This lid closes the electrical box on a robot's base, where labs hose down daily. From the centre of the box, the opening is 124 × 236 mm in a flat rim of 160 × 280. M5 threads are at (±64, ±128), (±70, ±64), (±70, 0) and (0, ±128), and a 2 mm rubber gasket lies underneath. Six rubber-booted push-buttons need 10 mm holes at x = 12, 18 mm apart from y = −45 to 45. Their circuit board, 60 × 130 mm, hangs under the lid at six points, and none of these may become a leak. Guards for the buttons will be joined to the top. Quantity: 1,500 a year.

The board and the guards both have to hold without piercing the lid, so the lid must be weldable. That points to DC01 steel: tapped studs go on below and the guards on top, and the only openings are those for screws and buttons.

It is 3 mm thick. With the screws about 64 mm apart, that stays flat on the gasket, and it resists a thumb on a button. The outline is 156 × 276 mm with 14 mm corners, so it laps the opening by 16 to 20 mm and stays within the milled rim.

Laser cutting makes the outline, twelve 5.5 mm screw holes and six 10 mm button holes in one pass. The lid is tumbled while it is still flat. The studs are then welded in a jig pinned in these holes, so the buttons line up with the board. The lid is painted only after welding, so that the paint covers the heat marks.

CAD program (build123d, mm):

```python
"""Box lid."""

from math import radians, sin, tan
from build123d import *

def corners(u, v, about=(0, 0)):
    return [(about[0] + a * u / 2, about[1] + b * v / 2) for a, b in ((1, 1), (-1, 1), (-1, -1), (1, -1))]


def oblong(u0, u1, v0, v1, r):
    return [(u1, v1, r), (u0, v1, r), (u0, v0, r), (u1, v0, r)]


SHEET = 3
LID_HOLES = corners(128, 256) + corners(140, 128) + [(-70, 0), (70, 0), (0, -128), (0, 128)]  # screws 70 apart at most keep a lid of 3 flat on its gasket
BUTTONS = [(12, -45 + 18 * k) for k in range(6)]
LESS = Mode.SUBTRACT


def point(axis, level, at=(0, 0)):
    u, v = at[:2]
    return Vector({"X": (level, u, v), "Y": (u, level, v), "Z": (u, v, level)}[axis])


def contour(outline, axis, level):
    """A closed wire through corners (u, v, radius)."""
    spots, ends, edges = [point(axis, level, corner) for corner in outline], [], []
    for k, here in enumerate(spots):
        r = outline[k][2] if len(outline[k]) > 2 else 0
        back, ahead = (spots[k - 1] - here).normalized(), (spots[(k + 1) % len(spots)] - here).normalized()
        half = radians(back.get_angle(ahead)) / 2
        ends.append([here + back * (r / tan(half)), here + (back + ahead).normalized() * (r / sin(half) - r), here + ahead * (r / tan(half))] if r else [here])
    for k, corner in enumerate(ends):
        edges.append(Edge.make_line(ends[k - 1][-1], corner[0]))
        if len(corner) > 1:
            edges.append(Edge.make_three_point_arc(*corner))
    return Wire(edges)


LID_OUTLINE = oblong(-78, 78, -138, 138, 14)
outline = LID_OUTLINE
thickness = SHEET
holes = [(5.5, LID_HOLES), (10, BUTTONS)]
windows = ()

with BuildPart() as sheet:
    with BuildSketch():
        add(Face(contour(outline, "Z", 0))) if isinstance(outline, list) else Circle(outline / 2)
        for d, places in holes:
            with Locations(*places):
                Circle(d / 2, mode=LESS)
        for window in windows:
            add(Face(contour(window, "Z", 0)), mode=LESS)
    extrude(amount=thickness, dir=(0, 0, 1))

result = sheet.part
```
